A rear fan draws 13 l/s through an electronics case. This wall must send about a quarter of it through a tunnel of heat-sink fins.
- Datum: middle of the case's front face at bench level; x right, y back, z up. The wall's rear face is at y 335.
- Room: x ±96.8, z 15.2 to 122.8. Sinks end at y 331; a cross bracket ends at y 333 (x ±80, z 78.4 to 86.4).
- Tunnel: 30 wide, z 15.2 to 65.2, middle x -4; fins leave 1,100 mm² free.
- Side rails stand against the case sides, 1.2 thick, z 84 to 120.5; their feet reach in to x ±81.8 at z 84 to 85.2.
- Plugs pass through openings at (x,z) (-52,66) and (62,66), 28 x 18 each; a fan plug through one at (-66,40), 9.5 across.
- Cables drop in from above: x -41, 34 wide, to z 109; x -17, 26 wide, to z 104; x 32, 26 wide, to z 107.
- Cable holders that snap into 4.8 holes: (4,98) (-35,98) (-78,55) (34,72) (34,60) (-68,110) (-20,73).
- Floor holes of 4.8 at (x,y) (-40,341) (28,341).
- Mains wires touch it; flame-retardant. 1,500 a year.

Wires cross this wall in six places, and a steel edge would need a guard at each. Flame-retardant polycarbonate, 1.5 mm thick, needs none and insulates as well. It is die-cut flat.

The opening sizes set the air split. The tunnel offers 1,100 mm². The two plug windows (1,008 mm²) and three cable notches (1,220 mm²) pass air to the boards. Air also slips past the wall's edges, the rails, feet and fan lead (about 730 mm²) and through the 2.5 mm gap between sinks and wall (about 320 mm²). By area the tunnel gets about a quarter. Drag in its 240 mm long fins leaves about 0.55 of the ideal flow, and the sharp-edged openings pass about 0.6 of theirs, so about a quarter is still likely, to be confirmed by measurement.

Two feet, 16 mm wide, are bent hot and reach back 12 mm along the floor. Their 5.7 mm holes give play over 4.8 mm snap rivets, because a hot bend is less exact than a cut edge. The notches are open at the top, so cables drop in with their plugs on. Side slots clear the rails, and the outline stays 1.8 mm off the case sides and 0.6 mm off the rails' uprights.

The part in CadQuery (millimetres):

```python
"""Baffle, drawn lying down: x is the brief's x, y is its z (height),
and z runs forward from the wall's rear face at the brief's y 335."""

import cadquery as cq

T = 1.2  # the case's sheet; the baffle's own is BAFFLE_T
HALF = 98
FLOOR = 14
INNER = HALF - T
DECK = FLOOR + T
RELIEF = 3
BUSH_D = 9.5
RAIL_Z = 84
RAIL_FOOT = 15
SNAP_HOLE = 4.8
TUNNEL = (-4, 211)
SINK_H = 50
SINK_ROOT = 15
BAFFLE_Y, BAFFLE_T, BAFFLE_HALF, BAFFLE_TOP = 335, 1.5, 95, 122
BAFFLE_FEET, BAFFLE_FOOT, BAFFLE_HOLE = [(-40, 341), (28, 341)], (16, 12), 5.7
BAFFLE_WINDOW, BAFFLE_WINDOWS = (28, 18), [(-52, 66), (62, 66)]  # pass the motor and mains plugs, and the boards' share of the air
BAFFLE_NOTCHES = [(-41, 34, 13), (-17, 26, 18), (32, 26, 15)]  # middle, width, depth: coil bundle, ribbon, sensor cable
BAFFLE_FAN_LEAD = (-66, 40)
BAFFLE_TIES = [(4, 98, 0), (-35, 98, 0), (-78, 55, 90), (34, 72, 0), (34, 60, 0), (-68, 110, 50)]  # x, z, angle: sensor cable three times, live, neutral, coils
BAFFLE_CLAMP = (-20, 73)


def baffle_wall(t):
    wall = (
        cq.Workplane("XY")
        .center(0, (DECK + BAFFLE_TOP) / 2)
        .rect(2 * BAFFLE_HALF, BAFFLE_TOP - DECK)
        .extrude(t)
    )
    for places, size in (([(TUNNEL[0], DECK)], (2 * SINK_ROOT, 2 * SINK_H)), (BAFFLE_WINDOWS, BAFFLE_WINDOW),
                         *[([(x, BAFFLE_TOP)], (width, 2 * depth)) for x, width, depth in BAFFLE_NOTCHES],
                         ([(s * INNER, RAIL_Z + T) for s in (-1, 1)], (2 * RAIL_FOOT + RELIEF, 2 * RELIEF)),
                         ([(at, DECK) for at, _ in BAFFLE_FEET], (BAFFLE_FOOT[0] + 2 * RELIEF, 4 * RELIEF))):
        wall = wall.cut(cq.Workplane("XY").pushPoints(places).rect(*size).extrude(t))
    for places, d in (([p[:2] for p in BAFFLE_TIES] + [BAFFLE_CLAMP], SNAP_HOLE), ([BAFFLE_FAN_LEAD], BUSH_D)):
        wall = wall.cut(cq.Workplane("XY").pushPoints(places).circle(d / 2).extrude(t))
    return wall


def baffle_foot(x, t, width, length):
    """Bent foot, with an inside bend radius of t."""
    return (
        cq.Workplane("YZ", origin=(x, 0, 0))
        .moveTo(DECK + 2 * RELIEF, 0)
        .lineTo(DECK + 2 * t, 0)
        .tangentArcPoint((DECK + t, -t), relative=False)
        .lineTo(DECK + t, -length)
        .lineTo(DECK, -length)
        .lineTo(DECK, -t)
        .tangentArcPoint((DECK + 2 * t, t), relative=False)
        .lineTo(DECK + 2 * RELIEF, t)
        .close()
        .extrude(width / 2, both=True)
    )


t, (width, length) = BAFFLE_T, BAFFLE_FOOT
baffle = baffle_wall(t)
for x, _ in BAFFLE_FEET:
    baffle = baffle.union(baffle_foot(x, t, width, length))
baffle = baffle.cut(
    cq.Workplane("XZ", origin=(0, DECK, 0))
    .pushPoints([(x, BAFFLE_Y - y) for x, y in BAFFLE_FEET])
    .circle(BAFFLE_HOLE / 2)
    .extrude(t, both=True)
)

result = baffle
```
